This tine sounds F sharp, 740 Hz, at one side of a kalimba. Measured back from the axis of the bridge rod and up from the soundboard, it rests on that 3 mm rod, centred 5 mm up, and on a backstop of 6 mm radius, centred 41 mm back and 1 mm up. Between them it passes through a window 5 mm wide, whose upper edge, 26.1 mm back and 6.2 mm up, holds it down. The box ends 51 mm back. A thumbnail presses the free end with up to 8 N and must slip off easily. Friction alone has to hold the tine against a 10 N push lengthwise, yet it must tap along by a semitone either way. Sweat gets on it. One per instrument, 3,000 a year; sister tines for the other notes should share its stock.

Tempered spring steel strip, 4.5 x 0.9 mm, leaves 0.25 mm either side in the window. The tine is made straight, and the window bows it by 1.46 mm. That takes 74 N, and the three contacts together hold (74 + 48 + 26) x 0.15 = 22 N.

The blade rings over 26.65 mm. The springy span behind the rod acts like 5 mm more, so 0.745/0.0317² = 741 Hz.

Clamped and pressed with 8 N, the steel sees about 1,225 MPa at the window, a strain of 0.6%. It takes a set near 0.7%, so the window height needs care.

The whole tine is 74 mm long. Some 7 mm lies beyond its contact with the backstop, ample for a semitone of 0.9 mm. Both ends are rounded, and the last 5 mm turns down 15° over a 5 mm radius to release the nail.

It is cut, formed, tumbled and nickel plated, then baked to drive out hydrogen. Other notes change only the length.

The part in FreeCAD (millimetres):

```python
"""Tine Fs5, bowed as in the clamp. The origin is where it bears on the rod; the blade points to -y.
It is drawn level, though on the box it rises 5.5 degrees from the soundboard toward its tip."""

import FreeCAD as App
import Part
from FreeCAD import Vector
from math import cos, radians, sin

BACKSTOP_R, BACKSTOP_H, BACKSTOP_Y = 6, 7, -10
BRIDGE_H = 4.5
BRIDGE_Y = -51
GROOVE_DEPTH = 1
ROD_D = 3
ROD_Z = BRIDGE_H - GROOVE_DEPTH + ROD_D / 2
RING = {"Fs5": 26.65, "D5": 30.4, "B4": 33.5, "G4": 38.2, "E4": 42.0, "C4": 47.7, "A3": 52.5, "G3": 55.9,
        "B3": 49.3, "D4": 44.8, "Fs4": 39.4, "A4": 35.8, "C5": 32.5, "E5": 28.5, "G5": 25.8}
TINE_W = 4.5
TINE_T = 0.9  # gives 196 to 784 Hz at these lengths
BEHIND_ROD = 47.5  # the rest of a tine, before its length is rounded to a millimetre
TAIL_RISE, BLADE_RISE, BOW_R = 8, 5.5, 110  # the underside, as the window springs it 1.45 down between backstop and rod
PRELOAD = TAIL_RISE + BLADE_RISE  # a tine is made straight, so its whole bow is spring; the blade beyond the rod carries none
TIP_L, TIP_R, TIP_DROP = 5, 5, 15


def direction(angle):
    """The unit vector in the YZ plane at this angle from +y."""
    return Vector(0, cos(radians(angle)), sin(radians(angle)))


TAIL_UP = direction(90 + TAIL_RISE)
BLADE_WAY = direction(180 - BLADE_RISE)
BLADE_UP = direction(90 - BLADE_RISE)
ON_BACKSTOP = Vector(0, BACKSTOP_Y, BACKSTOP_H - BACKSTOP_R) + TAIL_UP * BACKSTOP_R
ON_ROD = Vector(0, BRIDGE_Y, ROD_Z) + BLADE_UP * (ROD_D / 2)
# the bow's centre is square above both the tail and the blade
BOW_START = (ON_ROD + BLADE_UP * BOW_R - ON_BACKSTOP - TAIL_UP * BOW_R).dot(TAIL_UP) / BLADE_WAY.dot(TAIL_UP)
BOW_ARC = radians(PRELOAD) * (BOW_R - TINE_T / 2)
TIP_ARC = radians(TIP_DROP) * (TIP_R + TINE_T / 2)


def tine_length(note):
    return round(RING[note] + BEHIND_ROD)


def line(start, end):
    return Part.LineSegment(start, end).toShape()


def arc(start, middle, end):
    return Part.Arc(start, middle, end).toShape()


note = "Fs5"

blade_end = TIP_L + TIP_ARC - RING[note]
tail_l = tine_length(note) - RING[note] - BOW_START - BOW_ARC - TINE_W / 2
tip_l = TIP_L - TINE_W / 2

# points on the underside
tail_up, tip_up = direction(90 + PRELOAD), direction(90 + TIP_DROP)
bow_centre = Vector(0, BOW_START, BOW_R)
bow_start = Vector(0, BOW_START, 0)
bow_mid_up = direction(90 + PRELOAD / 2)
bow_mid = bow_centre - bow_mid_up * BOW_R
bow_end = bow_centre - tail_up * BOW_R
tail_end = bow_end + direction(PRELOAD) * tail_l
drop_centre = Vector(0, blade_end, -TIP_R)
drop_start = Vector(0, blade_end, 0)
drop_mid_up = direction(90 + TIP_DROP / 2)
drop_mid = drop_centre + drop_mid_up * TIP_R
drop_end = drop_centre + tip_up * TIP_R
tip_end = drop_end + direction(180 + TIP_DROP) * tip_l

# points on the top
tail_top = tail_end + tail_up * TINE_T
bow_end_top = bow_end + tail_up * TINE_T
bow_mid_top = bow_mid + bow_mid_up * TINE_T
bow_start_top = Vector(0, BOW_START, TINE_T)
drop_start_top = Vector(0, blade_end, TINE_T)
drop_mid_top = drop_mid + drop_mid_up * TINE_T
drop_top = drop_end + tip_up * TINE_T
tip_top = tip_end + tip_up * TINE_T

profile = Part.Wire([
    line(drop_start, bow_start),
    arc(bow_start, bow_mid, bow_end),
    line(bow_end, tail_end),
    line(tail_end, tail_top),
    line(tail_top, bow_end_top),
    arc(bow_end_top, bow_mid_top, bow_start_top),
    line(bow_start_top, drop_start_top),
    arc(drop_start_top, drop_mid_top, drop_top),
    line(drop_top, tip_top),
    line(tip_top, tip_end),
    line(tip_end, drop_end),
    arc(drop_end, drop_mid, drop_start),
])
profile.translate(Vector(-TINE_W / 2, 0, 0))
tine = Part.Face(profile).extrude(Vector(TINE_W, 0, 0))

# round ends
for end, up in (tail_end, tail_up), (tip_end, tip_up):
    disc = Part.makeCylinder(TINE_W / 2, TINE_T, end, up)
    tine = tine.fuse(disc).removeSplitter()

result = tine
Part.show(result)
```
